On top of a pipetting press, a bridge joins two uprights and carries the motor whose screw drives the head up and down.

Datum: the screw's axis, y to the rear.
- Uprights: tops 16 x 55 mm, x ±50 to ±66, y −25 to 30, with M6 threads at x ±58, y −10 and 22.
- Motor, on top: 60 mm square, pilot 38.1 mm, flange 5 mm thick, M5 x 16 screws at x ±23.57, y ±23.57. While tips are seated it pulls upward with 960 N.
- Home sensor, on top: M3 screws at x −15, y −53.5 and −34.5. A 3 mm flag pin rises to it from below at x −10, y −44.
- Cover panels: at y −58 and 39, to be held by M3 screws at x ±40, at mid-thickness.
- Wiring passes down at x ±40, y −20, and is tied to M4 posts at x ±40, y −7.
- The rising carriage may strike the underside at y −50 to −38, across the whole width.
- 300 a year.

Seating tips pulls the motor upward with 960 N, and the bridge has to pass this to the uprights as well as hold both cover panels. A flat plate of aluminium 6061-T6, milled and anodised, does it with holes and no added brackets.

It measures 132 x 97 mm: as wide as the uprights' outer faces, and deep enough for each panel to lie on an edge. Each motor side pulls 480 N at 34.4 mm from the upright screws, or 16.5 N m. Beside the motor's bore 58.7 mm of width remains, and at 12 mm thick that gives about 12 MPa. The thickness also takes the 11 mm of M5 screw that projects below the motor's flange.

The 38.3 mm bore centres the motor's pilot. The M6 heads are sunk into the top. A 5.5 mm hole leaves 1.25 mm round the flag pin, and two 16 mm holes let the wiring through. Apart from the flag pin's hole, the underside is plain where the carriage may strike it.

CAD program (OpenSCAD, mm):

```openscad
// Bridge. The screw's axis is at x = 0, y = LIFT_Y = 130; z = 0 is the underside.

$fn = 96;

eps = 0.01;

M3 = 3;
M3_PITCH = 0.5;
M6 = 6;
M6_CLEARANCE = 6.6;
M6_COUNTERBORE = 11;
SIDES = [-1, 1];

function pairs(x, others) = [for (side = SIDES, other = others) [side * x, other]];
function corners(x, y) = pairs(x, [-y, y]);
function sink(d) = d + 0.5;

COLUMN_Y = 70;
REAR_Y = 169;
FACE_T = 2;
FACE_HIGH_X = 40;
UPRIGHT_X = 58;
UPRIGHT_Y = 105;
UPRIGHT_T = 16;
UPRIGHT_BOLTS = [15, 47];
UPRIGHT_SCREWS = pairs(UPRIGHT_X, [for (y = UPRIGHT_BOLTS) UPRIGHT_Y + y]);
UPRIGHT_SIDE = UPRIGHT_X + UPRIGHT_T / 2;
LIFT_Y = 130;
CARRIAGE_Y = 80;
CARRIAGE_T = 12;
BRIDGE_T = 12;
BRIDGE_Y = COLUMN_Y + FACE_T;
CABLE_HOLES = pairs(40, [110]);
CABLE_HOLE_D = 16;
BRIDGE_POSTS = pairs(40, [123]);
LIFT_FLAG = [-10, CARRIAGE_Y + CARRIAGE_T / 2];
NEMA23 = corners(23.57, 23.57);
NEMA23_PILOT = 38.1;
FLAG_HOLE = 5.5;
SENSOR_HOLES = pairs(9.5, [5]);

// Drills down from the origin.
module drilled(d, depth) {
    translate([0, 0, -depth])
        cylinder(d = d, h = depth + eps);
}

// Drills through the plate at each spot.
module through(spots, d) {
    for (spot = spots)
        translate([spot[0], spot[1], -eps])
            cylinder(d = d, h = BRIDGE_T + 2 * eps);
}

// Blind threads, drilled two pitches deeper.
module tapped(d, pitch, depth) {
    drilled(d, depth);
    drilled(d - pitch, depth + 2 * pitch);
}

module counterbored(spots, d, clearance, counterbore) {
    through(spots, clearance);
    for (spot = spots)
        translate([spot[0], spot[1], BRIDGE_T])
            drilled(counterbore, sink(d));
}

module bridge() {
    difference() {
        translate([-UPRIGHT_SIDE, BRIDGE_Y, 0])
            cube([2 * UPRIGHT_SIDE, REAR_Y - BRIDGE_Y, BRIDGE_T]);

        translate([0, LIFT_Y, 0]) {
            through([[0, 0]], NEMA23_PILOT + 0.2);
            through(NEMA23, 5);
        }
        counterbored(UPRIGHT_SCREWS, M6, M6_CLEARANCE, M6_COUNTERBORE);
        through(CABLE_HOLES, CABLE_HOLE_D);
        through(BRIDGE_POSTS, 4);
        through([LIFT_FLAG], FLAG_HOLE);
        translate(concat(LIFT_FLAG, 0))
            rotate([0, 0, 90])
                through(SENSOR_HOLES, 3);

        for (side = SIDES) {
            translate([side * FACE_HIGH_X, BRIDGE_Y, BRIDGE_T / 2])
                rotate([90, 0, 0])
                    tapped(M3, M3_PITCH, 8);
            translate([side * FACE_HIGH_X, REAR_Y, BRIDGE_T / 2])
                rotate([-90, 0, 0])
                    tapped(M3, M3_PITCH, 8);
        }
    }
}

bridge();
```
